If a robot's shoulder runs away backward at full speed, two of these side by side have to stop the upper arm. Each must take about 60 J, once; it is then replaced.

It sits on a flat, cast seat with one M4 thread. Measure from the thread's axis along the seat. The arm swings about the shoulder's axis, which lies 40 mm the other way and 71 mm above the seat. When the arm is just past its working range, its face stands 9.3 mm above the seat at 6 mm from the thread's axis and 10 mm above it at 26 mm, and contact should begin there over the whole surface. The arm must not strike the screw. Under the seat the wall is thickened by a boss 20 mm across, centred 16 mm from the thread's axis. It works indoors, at room temperature, with some grease about. That makes 120 a year.

Rubber would throw the arm back, so this pad is meant to crush. Polypropylene yields at about 40 MPa in compression and keeps deforming without breaking up.

The block is 20 mm long and 15 mm wide, so it pushes back with 300 mm² × 40 MPa = 12 kN. 60 J then takes 5 mm of its 9.3 to 10 mm height. That figure needs a crush test. Its top slopes by 0.7 mm over its length, to meet the arm's face flat.

A tail 12 mm long carries the screw in a 4.5 mm hole. It is only 3 mm thick, and the M4 button head is sunk 1.5 mm into it, in a counterbore 8.5 mm across. That leaves about 5.4 mm between the head and the arm. The arm swings, so 5 mm of crush at the block's middle, 56 mm from the shoulder's axis, brings it down 5 mm × 40/56 = 3.6 mm at the screw, and about 1.8 mm remains. Without the counterbore only 0.3 mm would remain, and polypropylene a tenth softer would let the arm strike the head. The test must also show that the arm stays off the screw. The side view is cut from sheet 15 mm thick and the hole drilled and counterbored in a jig, so the part needs no mould.

CAD program (FreeCAD, mm):

```python
"""Back buffer."""

import FreeCAD as App
import Part
from FreeCAD import Vector

CLEARANCE = {3: 3.4, 4: 4.5, 5: 5.5, 6: 6.6, 8: 9, 10: 11, 12: 13.5}
BUFFER_W = 15
BUFFER_LENGTH = 20
BUFFER_TAIL = (12, 3)
BACK_BUFFER_H = (9.3, 10)
HEAD_SINK = (8.5, 1.5)  # the counterbore's diameter and depth
EY, EZ = Vector(0, 1, 0), Vector(0, 0, 1)


def polygon(points):
    points = [Vector(x, y, 0) for x, y in points]
    return Part.Face(Part.makePolygon(points + points[:1]))


def rod(at, axis, d, length):
    return Part.makeCylinder(d / 2, length, Vector(*at), axis)


def buffer(heights):
    """Seen from the side: a block to be crushed, and a tail for its screw."""
    (tail, thick), near = BUFFER_TAIL, BUFFER_TAIL[0] / 2
    side = polygon([
        (near - tail, 0),
        (near + BUFFER_LENGTH, 0),
        (near + BUFFER_LENGTH, heights[1]),
        (near, heights[0]),
        (near, thick),
        (near - tail, thick),
    ])
    drill = rod((0, thick, BUFFER_W / 2), -EY, CLEARANCE[4], thick + 0.5)
    return side.extrude(EZ * BUFFER_W).cut(drill)


piece = buffer(BACK_BUFFER_H)
sunk = rod((0, BUFFER_TAIL[1], BUFFER_W / 2), -EY, *HEAD_SINK)  # keeps the screw's head clear of the arm

result = piece.cut(sunk).removeSplitter()
Part.show(result)
```
